Roof for an open equipment rack, 600 mm wide and 1068 deep outside. It ties six posts together and lets cables in.

Measure back from the front and in from each side. Corner posts fill the first 70 mm of the sides and 26 mm of the front. Main posts fill the sides from 194 to 424 mm and from 843 to the rear, where they reach 30.25 mm in. Their tops are level; their 2 mm outer walls stand 1.5 mm higher. Side panels between 70 and 194 mm end 44 mm below the post tops. Two cross members touch the roof from below.

Data cables with plugs up to 100 mm drop in front of the gear, within the first 190 mm; power cords drop in the last 70 mm. Both come in pairs, 150 mm each side of centre, past rubber edging 3 mm thick.

It carries no load from above, but keeps the posts square when the rack sways. 2,000 a year, dry hall.

The roof can locate the posts as well as cover them. Where a post stands, the sheet stops 2.3 mm inside the rack's outline and drops behind the post's raised 2 mm wall, with 0.3 mm to spare. Between the posts it folds down flush with them, in six flanges that each leave 0.3 mm at the ends.

The flanges are 46 mm high, so that on the side panels their lips close the gap exactly. The lips, 22 mm in front, 25 at the sides and 12 at the rear, stiffen the long edges.

I choose 2 mm DC01, laser cut because the outline is irregular, with a relief at each flange end. On the brake the lips are bent before the flanges.

The front openings are 160 x 120 mm, leaving 114 mm inside the rubber for a 100 mm plug. The rear ones are 160 x 50 mm, to fit the narrow space behind the gear. Corners have a 15 mm radius, which the edging can follow.

The model, in CadQuery:

```python
"""Canopy: x = 0 in the middle, y = 0 at the front, z = 0 on the roof's upper face, 2 mm above the post tops."""

import cadquery as cq


def both(*values):
    return [s * v for v in values for s in (-1, 1)]


WIDTH = 600
DEPTH = 1068
SIDE = WIDTH / 2
T = 2  # sheet of the upper frame
BEND_R = 2.5  # inside radius
ROUND = T + BEND_R
SEAM = 0.3
BAY = 539.5
CORNER_W, CORNER_D, FRONT_Y, FRONT_D, REAR_D = 26, 70, 194, 230, 225
REAR_Y = DEPTH - REAR_D
CANOPY_H, FRONT_LIP, SIDE_LIP, REAR_LIP = 46, 22, 25, 12
ROOF_INSET, RELIEF = T + SEAM, ROUND + 1  # the roof reaches into the posts and pilots them
FASCIA_L, REAR_FLANGE_L = WIDTH - 2 * (CORNER_W + SEAM), BAY - 2 * SEAM
SIDE_SPANS = [(CORNER_D + SEAM, FRONT_Y - SEAM), (FRONT_Y + FRONT_D + SEAM, REAR_Y - SEAM)]
DATA_HOLE, CORD_HOLE = (160, 120, 15), (160, 50, 15)  # the front pair passes a plug of 110, the rear pair the power shelves' cords
CABLE_HOLES = {hole: [(x, y) for x in both(150)] for hole, y in ((DATA_HOLE, 110), (CORD_HOLE, 1030))}


def folded(plane, length, lip):
    """Flange of folded sheet with a lip at its foot, centred on the plane."""
    return (
        cq.Workplane(plane)
        .moveTo(2 * RELIEF, 0)
        .lineTo(ROUND, 0)
        .tangentArcPoint((-ROUND, -ROUND))
        .lineTo(0, ROUND - CANOPY_H)
        .tangentArcPoint((ROUND, -ROUND))
        .lineTo(lip, -CANOPY_H)
        .lineTo(lip, T - CANOPY_H)
        .lineTo(ROUND, T - CANOPY_H)
        .tangentArcPoint((-BEND_R, BEND_R))
        .lineTo(T, -ROUND)
        .tangentArcPoint((BEND_R, BEND_R))
        .lineTo(2 * RELIEF, -T)
        .close()
        .extrude(length / 2, both=True)
    )


flanges = [((0, 0), (0, 1), FASCIA_L, FRONT_LIP), ((0, DEPTH), (0, -1), REAR_FLANGE_L, REAR_LIP)]
flanges += [((s * SIDE, (y0 + y1) / 2), (-s, 0), y1 - y0, SIDE_LIP) for s in both(1) for y0, y1 in SIDE_SPANS]

canopy = (
    cq.Workplane("XY", origin=(0, DEPTH / 2, -T))
    .box(WIDTH - 2 * ROOF_INSET, DEPTH - 2 * ROOF_INSET, T, centered=(True, True, False))
    .edges("|Z")
    .fillet(BEND_R)
)
for (x, y), (dx, dy), length, lip in flanges:
    across = cq.Plane(origin=(x, y, 0), xDir=(dx, dy, 0), normal=(dy, -dx, 0))
    relief = cq.Workplane(across).box(2 * RELIEF, 2 * RELIEF, length + 2 * T)
    canopy = canopy.cut(relief).union(folded(across, length, lip))

for (width, depth, radius), places in CABLE_HOLES.items():
    holes = cq.Workplane("XY").pushPoints(places).box(width, depth, 2 * T).edges("|Z").fillet(radius)
    canopy = canopy.cut(holes)

result = canopy
```
